- The side of a soft carrying case, joining its back and front panels and keeping a brass compass from knocks.
- Datum: centre of the case's round end, on top of the back panel; x toward the mouth.
- Compass: 76 mm across; hinge corners reach 40.8 mm from its centre at the closed end, and the pendant with its push button 48.1 mm toward the mouth; 23.7 mm high.
- Both panels: 43 mm radius at the closed end, then straight edges 86 mm apart.
- Flap: its inside leaves the back panel at x = 42, curves up with a 10 mm radius, then leans back at 50° over the mouth.
- A closing stud sits at the middle of the round end, 14 mm up, held by an M3 screw from inside.
- Worn on a belt or in a pocket.
- 2,000 a year; no moulds.

A single strip of 2 mm leather runs from one side of the mouth round to the other, so the closed end, which takes the compass's weight, has no joint. It is die-cut flat and shaped round a last.

With its outside on the panels' 43 mm edge, the inside radius is 41 mm: 3 mm clear of the compass's rim. The hinge corners have only 0.2 mm if the compass is centred, so it will sit a millimetre or so toward the mouth.

The strip is 28 mm high, 4.3 mm more than the compass. Its ends are cut to the flap's inside, with the 10 mm curve at the bottom and the 50° slope above, so the sides of the bulge are closed too. The stud's screw gets a 3.2 mm hole. The edges are stitched to both panels.

The part in CadQuery (millimetres):

```python
"""Case wall. Its ends follow the inside of the flap."""

from math import cos, radians, sin, tan
import cadquery as cq

HIDE, POUCH_R, POUCH_L, POUCH_H = 2, 43, 37, 32
FOLD_R = 3
FLAP_SLOPE, BULGE_R = 50, 10  # the flap bellies out over the pendant and button
STUD_Z = 16
WALL_HOLE = 3.2

SLOPE = radians(FLAP_SLOPE)
FLAP_L = (POUCH_H - HIDE - (BULGE_R + FOLD_R) - (BULGE_R - FOLD_R) * cos(SLOPE)) / sin(SLOPE)
BULGE_X = POUCH_L + FLAP_L * cos(SLOPE) - (BULGE_R - FOLD_R) * sin(SLOPE)
WALL_L = BULGE_X + BULGE_R / tan(SLOPE / 2)
WALL_END = [(WALL_L, 0), (WALL_L - (POUCH_H - 2 * HIDE) / tan(SLOPE), POUCH_H - 2 * HIDE)]

side = (
    cq.Workplane("XZ")
    .polyline([*WALL_END, (-2 * POUCH_R, POUCH_H - 2 * HIDE), (-2 * POUCH_R, 0)])
    .close()
    .extrude(2 * POUCH_R, both=True)
    .edges(">X")
    .fillet(BULGE_R)
)

hole = (
    cq.Workplane("YZ", origin=(0, 0, STUD_Z - HIDE))
    .circle(WALL_HOLE / 2)
    .extrude(-2 * POUCH_R)
)

inner_r = POUCH_R - HIDE
wall = (
    cq.Workplane("XY")
    .moveTo(WALL_L, POUCH_R)
    .lineTo(0, POUCH_R)
    .threePointArc((-POUCH_R, 0), (0, -POUCH_R))
    .lineTo(WALL_L, -POUCH_R)
    .lineTo(WALL_L, -inner_r)
    .lineTo(0, -inner_r)
    .threePointArc((-inner_r, 0), (0, inner_r))
    .lineTo(WALL_L, inner_r)
    .close()
    .extrude(POUCH_H - 2 * HIDE)
    .intersect(side)
    .cut(hole)
)

result = wall
```
